A pilot-operated valve for mineral oil at 315 bar, filtered to 20 micrometres, needs its main closing part, which slides in a 9 mm bore and shuts on a 45 degree land narrowing from 6.6 to 6.1 mm. From the land's outer edge, port A lies ahead, port B's four 5 mm holes are centred 3.5 mm behind, a fixed stop 24.5 mm behind must allow 2 mm of stroke, and a 5 mm spring that starts 29.5 mm behind must be 11 mm long when shut. The higher port has to feed the room behind the part, at under a fifth of what a 0.67 mm2 pilot outlet drains, by way of a 2.5 mm shuttle ball inside; the ball's seat toward A is a screw-in piece 5 mm long, M4x0.5 on its outer 3.5 mm, with a 3.3 mm nose and a 0.4 mm orifice of its own that throttles A's oil, and we build 2,000 valves a year.

Shut, the room behind holds the higher pressure, so the part must seal at its front and round its guide. It is turned from 42CrMo4, nitrided, then ground on guide and cone. The oil presses it home with about 1 kN, or 200 MPa on the land's projected 5 mm2, which is why the cone is hard.

The guide is 8.98 mm, for 0.02 mm of play. Oil would still creep past, so a groove takes an O-ring under a PTFE ring. A length of 22.5 mm from the rear to the seat line leaves the 2 mm stroke.

Ahead of the guide a 7.4 mm neck leaves a 0.8 mm ring of oil, through which port B reaches a 0.4 mm cross orifice. That is 0.126 mm2, under a fifth of the pilot outlet. It feeds the ball's rear seat, a 1 mm edge. A 1.5 mm hole, 1.9 mm off the axis, cuts into the side of the ball's room and leads back to the spring. The spring sits in a pocket 5.4 mm wide and 4 mm deep.

The model, in FreeCAD:

```python
"""Poppet. z runs from its rear end toward port A; shut, the seat land's outer edge lies at z = 22.5. A 90 degree cone. Its glide ring drags with about 2 N, so the spring shuts it without any flow; 315 bar at either port adds 950 N.
stock: left for grinding."""

import FreeCAD as App
import Part
from FreeCAD import Vector
from math import radians, tan

LAP = 0.02  # poppet in its ground bore
EDGE = 0.3  # broken edges
DRILL_ANGLE = 118
POPPET_D = 9
POPPET_RING = (6.5, 1)
GLIDE_T = 0.25
SQUEEZE = 0.2
BULGE = 0.6
BACKUP_T = 1.2
SEAT_D = 6.1
SEAT_LAND = 0.25
POPPET_L, POPPET_SEAT, POPPET_NECK_D, POPPET_NECK_AT, POPPET_GROOVE_AT, SPRING_SUNK = 23, 22.5, 7.4, 12, 5.5, 4
ORIFICE_D, ORIFICE_L, ORIFICE_AT, FEED_D, OUTLET_D, OUTLET_R, OUTLET_END = 0.4, 2, 13.7, 1, 1.5, 1.9, 16.8
BALL_ROOM = 2.8
BALL_SEAT_AT = 15
SHUTTLE_THREAD = 4
SHUTTLE_PITCH = 0.5
SHUTTLE_TAPPED = 4
SHUTTLE_L = 5
PILOT_BORE = 5.4


def turned(*corners):
    """Revolves a half section, given as (diameter, z)."""
    points = [Vector(d / 2, 0, z) for d, z in corners]
    half = Part.Face(Part.makePolygon(points + points[:1]))
    return half.revolve(Vector(0, 0, 0), Vector(0, 0, 1), 360)


def groove(d, root, z, width):
    return turned((root, z), (d + 1, z), (d + 1, z + width), (root, z + width))


def drill_point(d, angle=DRILL_ANGLE):
    return d / 2 / tan(radians(angle / 2))


def blind_hole(d, mouth, depth):
    end = mouth - depth
    return turned((0, end - drill_point(d)), (d, end), (d, mouth), (0, mouth))


def seal_root(d, ring):
    return max(round(d - 2 * ring[1] * (1 - SQUEEZE), 1), ring[0])


def seal_groove(d, ring, z, backups):
    """Land, root, start and width of the groove for an O-ring and its backup rings."""
    return d, seal_root(d, ring), z, ring[1] + BULGE + backups * BACKUP_T


POPPET_GROOVE = seal_groove(POPPET_D - 2 * GLIDE_T, POPPET_RING, POPPET_GROOVE_AT, 0)
stock = 0

land, tip = POPPET_D - LAP + stock, SEAT_D + 2 * (SEAT_LAND + POPPET_SEAT - POPPET_L) + stock
feed_end = ORIFICE_AT - ORIFICE_D
body = turned(
    # spring's room
    (0, SPRING_SUNK),
    (PILOT_BORE, SPRING_SUNK),
    (PILOT_BORE, 0),
    # land, neck and cone
    (land - 2 * EDGE, 0),
    (land, EDGE),
    (land, POPPET_NECK_AT - EDGE),
    (land - 2 * EDGE, POPPET_NECK_AT),
    (POPPET_NECK_D, POPPET_NECK_AT),
    (POPPET_NECK_D, POPPET_L - (POPPET_NECK_D - tip) / 2),
    (tip, POPPET_L),
    # shuttle's thread, ball's room and feed
    (SHUTTLE_THREAD, POPPET_L),
    (SHUTTLE_THREAD, POPPET_L - SHUTTLE_TAPPED),
    (SHUTTLE_THREAD - SHUTTLE_PITCH, POPPET_L - SHUTTLE_TAPPED),
    (SHUTTLE_THREAD - SHUTTLE_PITCH, POPPET_L - SHUTTLE_L),
    (BALL_ROOM, POPPET_L - SHUTTLE_L),
    (BALL_ROOM, BALL_SEAT_AT),
    (FEED_D, BALL_SEAT_AT),
    (FEED_D, feed_end),
    (0, feed_end - drill_point(FEED_D)),
)
body = body.cut(groove(*POPPET_GROOVE))

# from port B to the ball's rear seat
across = App.Placement(Vector(0, 0, ORIFICE_AT), App.Rotation(Vector(0, 1, 0), 90))
inlet = blind_hole(OUTLET_D, POPPET_D / 2, (POPPET_D - FEED_D) / 2 - ORIFICE_L).transformed(across.toMatrix())
orifice = Part.makeCylinder(ORIFICE_D / 2, POPPET_D / 2, Vector(0, 0, ORIFICE_AT), Vector(1, 0, 0))
body = body.cut(inlet).cut(orifice)

# from beside the ball to the spring's room
upward = App.Placement(Vector(-OUTLET_R, 0, 0), App.Rotation(Vector(1, 0, 0), 180))
outlet = blind_hole(OUTLET_D, 0, OUTLET_END).transformed(upward.toMatrix())

result = body.cut(outlet)
Part.show(result)
```
